An adjusting screw presses on a valve's pilot spring through this piece, which also keeps drain oil, up to 3.5 bar, away from the screw's thread.

Datum: the screw's flat 6.5 mm tip, with the axis toward the spring. The piece slides 4.7 mm in a 14 mm bore. Fully in, it must stop on a step down to 13 mm that then lies 7.5 mm from the tip. Fully out, the bore's straight part begins only 3.9 mm from the tip.

The spring, 12.5 mm outside and 7.5 inside, gives up to 424 N and gets as short as 19.7 mm; a 5 mm stub fills its far end. A loose shim, 6 x 12 and 0.5 thick, goes under the spring and must stay centred. The seal is a soft 11.1 x 1.6 O-ring. A fitter has to pull the piece out from the screw's side. Yearly quantity 3,000.

The disc is 7.5 mm thick, so its front face meets the step exactly at the end of the range. Its 13.94 mm diameter is ground and slides in the 14 mm bore with 0.06 mm of play.

The ring's groove starts 4.5 mm from the screw's side, so the ring stays in the straight bore even with the screw fully out. A root of 11.4 mm leaves a 1.3 mm gap and squeezes the slightly stretched 1.6 mm cord by 18%. More would add drag, which the spring must overcome at low settings.

A nose, 5.8 mm at its root, centres the shim. It tapers to 4.5 mm over 11 mm, so the spring slips over it easily and 4.2 mm stays free to the far stub.

An M4 thread in the back takes a screw for pulling. The tip still bears on about 20 mm² round it. Drain oil at 3.5 bar adds 54 N to the spring's 424 N: 478/20 is 24 MPa. The steel is 42CrMo4, turned and hardened to 35 HRC.

The model, in CadQuery:

```python
"""Spring plunger."""

from math import radians, tan
import cadquery as cq

PLUNGER_ROOT_D = 11.4
RING_GROOVE_W = 2
POINT = 140
TAP_ROOM = 1.6  # pitches past a screw's or tap's tip
BREAK = 0.2
EASY = 0.1
PLUNGER_BORE = 14
PLUNGER_D, PLUNGER_L, PLUNGER_GROOVE_Z = 13.94, 7.5, 4.5
PLUNGER_NOSE_L, PLUNGER_TIP_D = 11, 4.5
PULLER_M, PULLER_PITCH, PULLER_DEPTH = 4, 0.7, 6.5  # for a screw that draws the plunger out
SHIM_BORE = 6


def point_length(d, point=POINT):
    return d / 2 / tan(radians(point / 2))


def spin(outline):
    """Revolves an outline of (diameter, z) about the z axis."""
    return (
        cq.Workplane("XZ")
        .polyline([(d / 2, z) for d, z in outline])
        .close()
        .revolve(360, (0, 0, 0), (0, 1, 0))
    )


def tapped(d, depth, pitch, point=POINT):
    """A thread in a hole that is drilled to this depth."""
    drill_d = d - pitch
    thread_depth = depth - TAP_ROOM * pitch
    return spin([
        (0, 0),
        (d, 0),
        (d, thread_depth),
        (drill_d, thread_depth),
        (drill_d, depth),
        (0, depth + point_length(drill_d, point)),
    ])


plunger = spin([
    (0, 0),
    (PLUNGER_D - 2 * BREAK, 0),
    (PLUNGER_D, BREAK),
    (PLUNGER_D, PLUNGER_L - BREAK),
    (PLUNGER_D - 2 * BREAK, PLUNGER_L),
    (SHIM_BORE - 2 * EASY, PLUNGER_L),
    (PLUNGER_TIP_D, PLUNGER_L + PLUNGER_NOSE_L),
    (0, PLUNGER_L + PLUNGER_NOSE_L),
])

groove = (
    cq.Workplane("XY")
    .workplane(offset=PLUNGER_GROOVE_Z)
    .circle(PLUNGER_BORE / 2)
    .circle(PLUNGER_ROOT_D / 2)
    .extrude(RING_GROOVE_W)
)

result = plunger.cut(groove).cut(tapped(PULLER_M, PULLER_DEPTH, PULLER_PITCH))
```
